Two folding propeller blades are joined to a drone's motor by this part, 400 a year. Take z up from the motor's face. The motor offers four M4 threads on a 26 mm circle, and a shaft head 15.94 mm across and 3 mm high at the centre. The blades pivot on M5 bolts 60 mm apart, each in a steel sleeve 8 mm across and 9.6 mm long, and must stop at 90° to either side. Each blade's root is 6 mm thick with a 13 mm radius, and its neck is 28 mm wide. Above and below it lie washers of 1 mm, with 0.3 mm of play. An O-ring of 8 × 2 mm under each root gives friction and must be squeezed by a fifth. A cap plate over both blades takes the bolts' heads. At 3,500 rpm each 78 g blade, its centre of mass about 170 mm out, pulls outward; the rotor also lifts 90 N and takes 3.6 N m. Used outdoors.

At 3,500 rpm a blade pulls with 0.078 × 367² × 0.17 = about 1.8 kN, which its bolt's thread in the hub shares with the cap. I mill the hub from 7075-T6. All but its underside is cut in one set-up, so pivots and centre bore keep their places.

- The bar is 10 mm thick, 32 wide and 92 long.
- A block 32 mm square stands in the middle, 18.3 mm high in all. That is the bar plus 8.3 mm for blade, washers and play. The sleeves stand on the floors of their recesses and end at the same height, so the cap rests on metal at the block and at both bolts, and can't pinch the blades.
- The block's sides are 14 mm from the pivots, half a neck's width. A folded blade therefore stops at 90°, against the edge of the block's side, where its neck reaches full width.
- A recess 1.3 mm deep round each M5 thread, with the 0.3 mm of play, leaves the 2 mm O-ring 1.6 mm.
- The 16 mm bore centres on the shaft's head. The motor's screws are sunk into the block, below the cap.

CAD program (CadQuery, mm):

```python
"""Hub."""

import cadquery as cq

CLEAR = {3: 3.4, 4: 4.5, 5: 5.5}
MOUNT_SINK = 7.5
SHAFT_HEAD = 16
PIVOT_X = 30
HUB_R = 16
HUB_T = 10
HUB_BLOCK = 16
HUB_CIRCLE = 26
HUB_SEAT = 8.5
SHIM_T = 1
ROOT_T = 6
GLAND_D = 13.5
GLAND_H = 1.3
ROOT_PLAY = 0.3
BLADE_Z = HUB_T + ROOT_PLAY + SHIM_T + ROOT_T / 2
HUB_TOP = BLADE_Z + ROOT_T / 2 + SHIM_T
BASE = (True, True, False)

PIVOTS = [(PIVOT_X, 0), (-PIVOT_X, 0)]

# stops the blades when they are folded
block = cq.Workplane("XY").box(2 * HUB_BLOCK, 2 * HUB_R, HUB_TOP, centered=BASE)

hub = (
    cq.Workplane("XY")
    .slot2D(2 * PIVOT_X + 2 * HUB_R, 2 * HUB_R)
    .extrude(HUB_T)
    .union(block)
    .faces(">Z")
    .workplane(origin=(0, 0, HUB_TOP))
    .polarArray(HUB_CIRCLE / 2, 45, 360, 4)  # 4 x M4 on a circle of 26
    .cboreHole(CLEAR[4], MOUNT_SINK, HUB_TOP - HUB_SEAT)
    .copyWorkplane(cq.Workplane("XY", origin=(0, 0, HUB_T)))
    .pushPoints(PIVOTS)
    .cboreHole(5, GLAND_D, GLAND_H)  # M5
    .faces(">Z")
    .workplane(origin=(0, 0, HUB_TOP))
    .hole(SHAFT_HEAD)  # centres on the shaft's head
)

result = hub
```
